We need the base that ties a palletizing robot's pedestal to a concrete floor with M24 anchors. Measure from its centre.

Four legs stand on the diagonals. Each foot covers 402 to 672 mm from the centre and is 144 mm wide. Its M20 screws sit at 640 mm, 36 mm either side of the diagonal, and at 431 mm on it; they reach 23 mm below the foot. A control cabinet stands between the legs on four M10 screws at ±255, ±165 mm. Its earth strap ends in an M5 screw at −380, 60 mm.

The robot weighs 22 kN. It tilts the base with 14 kN m at rest; take 28 in an emergency stop. An overrun of the turning axis twists it with 27 kN m. Stay within 1.25 m square. People walk round it in a dusty hall. 150 a year.

The outer corners of the feet lie (672 + 72)/√2 = 526 mm from the centre lines, so a plate 1,100 mm square carries them fully and stays inside the limit.

I make it from 25 mm S235, laser-cut. That thickness takes the full 23 mm of the M20 screws in threads tapped right through, so no nuts are needed against the concrete.

Eight 28 mm anchor holes sit at ±500, ±250 and ±250, ±500 mm, beside the feet, where a wrench can reach. With 28 kN m over the 1,000 mm between outer rows, two anchors share 28 kN, or 14 kN each, even without counting the weight. The twist gives 27/(8 × 0.559) = 6 kN of shear on each.

The M10 holes are tapped through, the M5 earth hole is blind. Corners are rounded 40 mm, and the upper rim is broken 0.5 mm because hands and boots meet it.

The model, in CadQuery:

```python
"""Floor plate."""

import cadquery as cq

EDGE_BREAK = 0.5  # on cut edges that a hand meets
FLOOR_SIDE, FLOOR_THICK, FLOOR_CORNER, ANCHOR_D, ANCHOR = 1100, 25, 40, 28, (500, 250)
FOOT_BOLTS = [(640, -36), (640, 36), (431, 0)]
CABINET_FEET = (255, 165)
FLOOR_EARTH = (-380, 60)
FOOT_BOLT_D, CABINET_BOLT_D = 20, 10
EARTH_D, EARTH_DEPTH, EARTH_PITCH = 5, 12, 0.8


def corners_of(x, y):
    return [(sx * x, sy * y) for sx, sy in ((1, 1), (-1, 1), (-1, -1), (1, -1))]


plate = (
    cq.Workplane("XY")
    .box(FLOOR_SIDE, FLOOR_SIDE, FLOOR_THICK, centered=(True, True, False))
    .edges("|Z")
    .fillet(FLOOR_CORNER)
    .faces(">Z")
    .edges()
    .chamfer(EDGE_BREAK)
)

plate = (
    plate.faces(">Z")
    .workplane(origin=(0, 0, 0))
    .pushPoints(corners_of(*ANCHOR) + corners_of(*ANCHOR[::-1]))
    .hole(ANCHOR_D)
)

for k in range(4):
    plate = (
        plate.faces(">Z")
        .workplane(origin=(0, 0, 0))
        .transformed(rotate=(0, 0, 45 + 90 * k))
        .pushPoints(FOOT_BOLTS)
        .hole(FOOT_BOLT_D)
    )

plate = (
    plate.faces(">Z")
    .workplane(origin=(0, 0, 0))
    .pushPoints(corners_of(*CABINET_FEET))
    .hole(CABINET_BOLT_D)
)

# Blind tapped hole for the earth, with the drill's point below the thread
drill = round(EARTH_D - EARTH_PITCH + 0.01, 1)
reach = EARTH_DEPTH + 3 * EARTH_PITCH
earth = (
    cq.Workplane("XZ", origin=(*FLOOR_EARTH, FLOOR_THICK))
    .polyline(
        [
            (0, 0.5),
            (EARTH_D / 2, 0.5),
            (EARTH_D / 2, -EARTH_DEPTH),
            (drill / 2, -EARTH_DEPTH),
            (drill / 2, -reach),
            (0, -reach - 0.3 * drill),
        ]
    )
    .close()
    .revolve(360, (0, 0), (0, 1))
)

result = plate.cut(earth)
```
